Long side member of a measuring machine's glass table. Datum: mid-length, top face; x runs along it, depths go down.

- Posts, 25 mm across with M8 threads: x ±650, tops at depth 60.
- Cross members against the inner face: M8 at x 610.5 and -439.5, depths 13 and 47.
- Ledge under the glass, inner face: M6, 25 mm either side of x -214.5, 85.5 and 385.5, depth 40.
- Glass edge 2 mm inward; adjustable sideways at x ±350, depth 10.
- Outer face, M4: deck strip at x ±250, ±450, ±540, depth 12; cover stays at x ±620, ±662, depth 30.
- Rear cover, inner face: M4 at x -590 and -490, depth 10.
- Table frame's earth wire, outer face: M4 at x -635, depth 47; used on one of the two sides.
- End covers' lips hang to depth 9 beyond x ±631.
- A lamp passes below, top at depth 63.
- Work adds 125 N spread and 60 N at each cross member; sink at most 0.1 mm.
- 120 a year; one piece for both sides, turned end for end.

Depth gives stiffness, and the lamp leaves 63 mm. I take bright flat in S235, 60 x 25 mm, sawn to 1,340. With I = 25 x 60³/12 = 450,000 mm⁴, the spread load, which reaches the bar at the ledge's three pairs of screws, sinks it 0.049 mm between the posts and the cross members add about 0.016 mm: 0.065 mm in all.

Over the posts the end covers' lips are in the way, so both ends step down by 20 mm. A post screw's head then ends at depth 12, 3 mm below the lip, and still clamps 40 mm of steel.

The cross members' screws come from outside. Their heads are sunk 9 mm, so the deck strip lies flat over them. The side adjusters run in 15 mm of thread; the outer 10 mm is opened to 8 mm for the key.

Every hole that lies off centre, except the earth screw's, is repeated end for end, so one drilling jig and one drawing serve both sides. The earth screw's hole stays empty on one side. Zinc plating keeps the bar from rusting.

The model, in build123d:

```python
"""Glass bearer. The origin is the middle of the bar, 30 mm below its top face; z points up and the inner face looks to -y."""

import math
from collections import defaultdict, namedtuple
from functools import cache
from build123d import *

SIDES = (-1, 1)
UP = (0, 0, 1)
DOWN = (0, 0, -1)
FORE = (1, 0, 0)
AFT = (-1, 0, 0)
FAR = (0, 1, 0)
SHEET = 1.5
SEAM = 1
LEAD_IN = 0.5
PITCH = {2.5: 0.45, 3: 0.5, 4: 0.7, 5: 0.8, 6: 1, 8: 1.25, 12: 1.75, 20: 2.5}
CLEARANCE = {2.5: 2.9, 3: 3.4, 4: 4.5, 5: 5.5, 6: 6.6, 8: 9}
COUNTERBORE = {2.5: 5, 3: 6, 4: 8, 5: 10, 6: 11, 8: 14}
DRILL_POINT = 140
DECK = 800
FRONT = 560
END_COVER_W = 60
BED_L = 1350
BED_TOP = 650
BED_STEP = 3
SPACER = 15
Y_SEAT = BED_TOP - BED_STEP
CABINET_L = BED_L + 2 * (SPACER + SHEET)
BED_X = FRONT - CABINET_L / 2
SIDE_COVER_L = CABINET_L - 2 * (END_COVER_W + SEAM)
LUG_T = 1
GLASS_L, GLASS_W, TABLE_X, GLASS_GAP = 1006, 1106, -46, 2
GLASS_T = 25
STRIP_W, CROSS_STRIP_W, STRIP_T = 25, 40, 3
OPENING_L, OPENING_W = GLASS_L + 2 * GLASS_GAP, GLASS_W + 2 * GLASS_GAP
FRAME_X, FRAME_Y = OPENING_L / 2 + CROSS_STRIP_W, OPENING_W / 2 + STRIP_W
BEARER_L = 1340
BEARER_H = 60
BEARER_STEP = 20
POST_PITCH = 1300
BEARER_Y, BEARER_TOP = FRAME_Y - STRIP_W / 2, DECK - STRIP_T
BEARER_MID, POST_H = BEARER_TOP - BEARER_H / 2, BEARER_TOP - BEARER_H - Y_SEAT
LEDGE_H = 30
JACK_PITCH = 300
JACK_RISE = 3
SIDE_THREAD = 15
STAY_X = (620, 662)
REAR_DECK_Y = OPENING_W / 2
REAR_DECK_T = 2


def facing(at, z, x=None):
    """A place whose z axis points along z."""
    return Location(Plane(origin=at, z_dir=z, x_dir=x))


def row(count, pitch):
    return [(k - (count - 1) / 2) * pitch for k in range(count)]


def grid(a, b):
    return [(i * a / 2, j * b / 2) for i in SIDES for j in SIDES]


def size(span):
    return span[1] - span[0]


STAND = Pos(BED_X, 0, 0)
HALF_TURNS = (Rot(0, 0, 0), Rot(0, 0, 180))
TABLE = Pos(TABLE_X, 0, 0)
POSTS = [STAND * Pos(x, y, Y_SEAT) for x, y in grid(POST_PITCH, 2 * BEARER_Y)]
BEARERS = [STAND * turn * Pos(0, BEARER_Y, BEARER_MID) for turn in HALF_TURNS]
CROSS_BEARERS = [TABLE * turn * Pos(FRAME_X - CROSS_STRIP_W / 2, 0, BEARER_MID) for turn in HALF_TURNS]
LEDGES = [TABLE * Rot(0, 0, 90 * k) * Pos((OPENING_L, OPENING_W)[k % 2] / 2, 0, DECK - GLASS_T - JACK_RISE) for k in range(4)]
Fastening = namedtuple("Fastening", "d length grip faces copies")
STANDARDS = {"Cap screw": "ISO4762 M", "Button screw": "ISO7380 M", "Set screw": "ISO4026 M", "Dowel": "ISO2338 "}
CAP, BUTTON_HEAD, SET, DOWEL = STANDARDS
FITTED = defaultdict(list)


def fastener_name(kind, d, length):
    return f"{kind} {'' if kind == DOWEL else 'M'}{d}x{length}" if kind in STANDARDS else kind


def fastening(kind, d, length, grip, frames, way, points):
    """A pattern of like screws. Each point lies on the tapped face; the head bears grip further along way."""
    faces = [frame * facing((*p, 0)[:3], way) for frame in (frames if isinstance(frames, list) else [frames]) for p in points]
    seats = FITTED[fastener_name(kind, d, length)]
    copies = [f"{fastener_name(kind, d, length)}-{len(seats) + k + 1}" for k in range(len(faces))]
    seats += [face * Pos(0, 0, grip - length * (kind == DOWEL)) for face in faces]
    return Fastening(d, length, grip, faces, copies)


def earth_screws(frames):
    return fastening(BUTTON_HEAD, 4, 8, LUG_T, frames, UP, [(0, 0)])


STAY_SPOTS = [(i * x, STRIP_W / 2) for i in SIDES for x in STAY_X]
STAYS = [fastening("Apron stay", 4, 8, 0, at, FAR, STAY_SPOTS) for at in BEARERS]
FRAME_EARTH_SCREW = earth_screws(BEARERS[0] * facing((15 - POST_PITCH / 2, STRIP_W / 2, -17), FAR, DOWN))
BEARER_SCREWS = fastening(CAP, 8, 55, BEARER_H - BEARER_STEP, POSTS, UP, [(0, 0, POST_H)])
FRAME_BOLTS = [fastening(CAP, 8, 30, 16, TABLE, (0, j, 0), [(x, j * OPENING_W / 2, BEARER_MID + z) for x, z in grid(OPENING_L + CROSS_STRIP_W, 34)]) for j in SIDES]
JACK_Y = row(3, JACK_PITCH)
LEDGE_SCREWS = [fastening(CAP, 6, 20, 8, at, AFT, [(0, y + step, -LEDGE_H / 2) for y in JACK_Y for step in row(2, 50)]) for at in LEDGES]
SIDE_SPOTS = [(along, 20) for along in row(2, 700)]  # two nylon tips bear on each edge of the glass
SIDE_SCREWS = [fastening("Side screw", 6, 20, 20 - SIDE_THREAD - GLASS_GAP, at, FORE, [(SIDE_THREAD - width / 2, y, z) for y, z in SIDE_SPOTS])
               for width, bars in ((STRIP_W, [at * Rot(0, 0, 90) for at in BEARERS]), (CROSS_STRIP_W, CROSS_BEARERS)) for at in bars]
CHEEK_SCREWS = [fastening(BUTTON_HEAD, 4, 8, REAR_DECK_T, STAND, (0, -j, 0), [(x, j * REAR_DECK_Y, BEARER_TOP - 10) for x in (-590, -490)]) for j in SIDES]
DECK_SCREWS = [fastening(BUTTON_HEAD, 4, 8, SHEET, at, FAR, [(i * x, STRIP_W / 2, 18) for i in SIDES for x in (250, 450, 540)]) for at in BEARERS]
CUT = Mode.SUBTRACT
HANGING = (Align.CENTER, Align.CENTER, Align.MAX)
Bore = namedtuple("Bore", "kind mouth d depth through")


def ends(span):
    """From and to; a plain number is a width about the middle."""
    return sorted(span) if isinstance(span, tuple) else (-span / 2, span / 2)


def block(x, y, z, mode=Mode.ADD):
    spans = [ends(s) for s in (x, y, z)]
    with Locations(tuple(sum(s) / 2 for s in spans)):
        Box(*(size(s) for s in spans), mode=mode)


def rod(d, z, mode=Mode.ADD):
    with Locations((0, 0, ends(z)[1])):
        Cylinder(d / 2, size(ends(z)), align=HANGING, mode=mode)


def metal_under(part, face):
    """The stretches of metal along a hole's axis, as depths under its face."""
    axis = Axis(face.position, -Plane(face).z_dir)
    depths = sorted({round((p - axis.position).dot(axis.direction), 3) for p, _ in part.find_intersection_points(axis)})
    return list(zip(depths[::2], depths[1::2]))


def pilot(hole):
    """Diameter and full depth of the drill that goes ahead of a tap or reamer."""
    return (round(hole.d - PITCH[hole.d], 2), hole.depth + 2 * PITCH[hole.d]) if hole.kind == "tap" else (hole.d - 0.2, hole.depth)


def point_of(d):
    return d / 2 / math.tan(math.radians(DRILL_POINT / 2))


def holes(builder, places, clear=(), tapped=(), reamed=(), more=(), play=0):
    """Drills a piece for its fastenings: clearance holes, counterbored where the head lies in the metal, threads and dowel holes. The piece keeps their list."""
    part, found = builder.part, {}
    box = part.bounding_box()
    for kind, sets in (("clear", clear), ("tap", tapped), ("ream", reamed)):
        for f, face in ((f, at.inverse() * face) for at in (places if isinstance(places, list) else [places]) for f in sets for face in f.faces):
            if any(v < a - f.length or v > b + f.length for v, a, b in zip(face.position, box.min, box.max)):
                continue
            low, high = {"clear": (-f.grip, 0), "tap": (0, 0.5), "ream": (-f.grip, f.length - f.grip)}[kind]
            metal = [s for s in metal_under(part, face) if s[0] < high - 0.01 and s[1] > low + 0.01]
            if not metal:
                continue
            top, bottom, made = metal[0][0], metal[-1][1], []
            if kind == "clear":
                if top < low - 0.01:
                    made.append(Bore("sink", face * Pos(0, 0, -top), COUNTERBORE[f.d], low - top, False))
                made.append(Bore("clear", face * Pos(0, 0, -top), CLEARANCE[f.d] + play, bottom - top, True))
            elif kind == "tap":
                depth = math.ceil(f.length - f.grip + 1.5 * PITCH[f.d])
                through = depth + 2 * PITCH[f.d] + point_of(f.d) + 1 > bottom
                made.append(Bore("tap", face, f.d, bottom if through else depth, through))
            elif bottom > 0.01:
                made.append(Bore("ream", face, f.d, high, False))
            elif top > low - 0.01:
                made.append(Bore("ream", face * Pos(0, 0, -top), f.d, -top, True))
            else:
                made.append(Bore("ream", face * Rot(180, 0, 0), f.d, f.grip + 2, False))
            found[kind, tuple(round(v, 1) for v in face.position)] = made
    listed, alike = [*more, *(hole for made in found.values() for hole in made)], defaultdict(list)
    for hole in listed:
        alike[hole._replace(mouth=None)].append(hole.mouth)
    for hole, mouths in alike.items():
        with Locations(*mouths):
            rod(hole.d, (-hole.depth - 0.5 * hole.through, 0), CUT)
            if hole.kind in ("tap", "ream") and not hole.through:
                d, depth = pilot(hole)
                rod(d, (-depth, 0), CUT)
                with Locations((0, 0, -depth)):
                    Cone(0, d / 2, point_of(d), align=HANGING, mode=CUT)
            if hole.kind in ("seat", "ream"):
                Cone(hole.d / 2, hole.d / 2 + LEAD_IN, LEAD_IN, align=HANGING, mode=CUT)
    builder.part.holes = listed


def key_holes(at, screws, depth):
    """Lets a key reach screws whose thread begins depth inside the piece."""
    return [Bore("sink", at.inverse() * face * Pos(0, 0, depth), COUNTERBORE[4], depth, False) for face in screws]


@cache
def make_glass_bearer():  # drilled for both sides of the table; its ends step down under the end covers
    with BuildPart() as p:
        Box(BEARER_L, STRIP_W, BEARER_H)
        for i in SIDES:
            block((i * SIDE_COVER_L / 2, i * BEARER_L / 2), STRIP_W, (BEARER_H / 2 - BEARER_STEP, BEARER_H / 2), CUT)
        holes(p, BEARERS, clear=[BEARER_SCREWS, *FRAME_BOLTS], tapped=[FRAME_EARTH_SCREW, *LEDGE_SCREWS, *SIDE_SCREWS, *CHEEK_SCREWS, *DECK_SCREWS, *STAYS],
              more=key_holes(BEARERS[0], SIDE_SCREWS[0].faces, STRIP_W - SIDE_THREAD))
    return p.part


result = make_glass_bearer()
```
